- Two of these, facing each other, make the rotor of a vane vacuum pump, with a slot right across for two sliding vanes.
- Datum: rotor axis, middle of the pump chamber's length.
- Chamber: 280 mm bore, 305 mm long, its axis 25 mm below the rotor's. Cold gaps wanted: 0.09 mm at the top, 0.06 mm at the driven end, 0.30 mm at the other.
- Vanes: 15.84 mm thick, needing 0.16 mm of play.
- A shaft flange is let into each end: 99.97 mm diameter, inner face 130.5 mm from the datum. For each half it has two M10 clearance holes and one 8 mm dowel at 38 mm radius, the screws 38° either side of the dowel. The screws reach 18.5 mm into the half, and the dowel 12 mm.
- Torque: 125 N·m running and 277 N·m starting, from one end, at 419 r/min.
- Works in vacuum under an oil film, at up to 80 °C.
- 800 a year.

Pores or hollows would hold gas and oil and release them into the vacuum. So each half is solid, sawn from continuously cast iron and milled.

Splitting the rotor leaves the slot's wall as an open flat face, 8 mm from the axis, which can be ground. Two halves give the 16 mm slot.

The rim radius is 140 - 25 - 0.09 = 114.91 mm and the length 304.64 mm. Rim and ends are finished only with both halves bolted to their own shafts, since errors of separate halves would use up a 0.09 mm gap.

Each end has a 100 mm seat for the flange, two M10 threads 21 mm deep and one dowel hole. A half weighs about 40 kg and pulls outward with 40 x 0.053 x 43.9² = 4.1 kN. The two dowels alone would take that at 41 MPa in shear.

The part in CadQuery (millimetres):

```python
"""Rotor half. Solid: a hollow would hold air and oil inside the vacuum. The rotor's axis is y, and its driven end lies at +y."""

from math import cos, radians, sin, tan
import cadquery as cq

ECCENTRIC = 25  # the shaft lies this far above the axis of the bore
LEAD_L = 1  # each flange seat begins with a lead-in of 30 degrees
LEAD = LEAD_L * tan(radians(30))
FIRST_R = 140
FIRST_L = 305
DOWEL_D = 8
DOWEL_HOLE = 15
TANGENT_GAP = 0.09
FIRST_FIXED_GAP = 0.06
FIRST_FREE_GAP = 0.3
FIRST_ENDS = (FIRST_FREE_GAP - FIRST_L / 2, FIRST_L / 2 - FIRST_FIXED_GAP)
SLOT = 16
FIRST_ROTOR_R = FIRST_R - ECCENTRIC - TANGENT_GAP
FLANGE_D = 100
FLANGE_T = 22
FLANGE_SCREW_R = 38
FLANGE_SCREW_ANGLE = 38
FLANGE_TAP = 21
PITCH = {4: 0.7, 5: 0.8, 6: 1, 8: 1.25, 10: 1.5, 12: 1.75, 16: 2}
FRONT = 1
REAR = -1


def polar(r, angle):
    return r * cos(radians(angle)), r * sin(radians(angle))


def on_end(points, y):
    return [(x, y, z) for x, z in points]


FLANGE_SCREWS = [polar(FLANGE_SCREW_R, half + i * FLANGE_SCREW_ANGLE) for half in (0, 180) for i in (-1, 1)]
FLANGE_DOWELS = [polar(FLANGE_SCREW_R, angle) for angle in (0, 180)]


def sink(body, places, way, profile):
    """Cuts a round hole of that half section at each place, open towards that way along y."""
    tool = (
        cq.Workplane("XY")
        .polyline([(0, 0)] + [(r, way * y) for r, y in profile])
        .close()
        .revolve(360, (0, 0, 0), (0, 1, 0))
    )
    for place in places:
        body = body.cut(tool.translate(place))
    return body


def drill(body, places, way, d, depth):
    return sink(body, places, way, [(d / 2, 0), (d / 2, -depth), (0, -depth - 0.3 * d)])


def seat(body, place, way, d, depth):
    """A bored seat with a lead-in and a flat shoulder."""
    return sink(body, [place], way, [(d / 2 + LEAD, 0), (d / 2, -LEAD_L), (d / 2, -depth), (0, -depth)])


def tap(body, places, way, d, depth):
    """A blind thread, drilled three pitches deeper."""
    pitch = PITCH[d]
    core, floor = (d - pitch) / 2, -depth - 3 * pitch
    profile = [(d / 2, 0), (d / 2, -depth), (core, -depth), (core, floor), (0, floor - 0.6 * core)]
    return sink(body, places, way, profile)


floor = FIRST_L / 2 - FLANGE_T
half = (
    cq.Workplane("XZ", origin=(0, FIRST_ENDS[1], 0))
    .circle(FIRST_ROTOR_R)
    .extrude(FIRST_ENDS[1] - FIRST_ENDS[0])
)
for end, way in zip(FIRST_ENDS, (REAR, FRONT)):
    half = seat(half, (0, end, 0), way, FLANGE_D, abs(end) - floor)
    half = tap(half, on_end(FLANGE_SCREWS, way * floor), way, 10, FLANGE_TAP)
    half = drill(half, on_end(FLANGE_DOWELS, way * floor), way, DOWEL_D, DOWEL_HOLE)

# the half beyond the slot
half = half.intersect(
    cq.Workplane("XY")
    .box(FIRST_L, FIRST_L, FIRST_L, centered=(False, True, True))
    .translate((SLOT / 2, 0, 0))
)

result = half
```
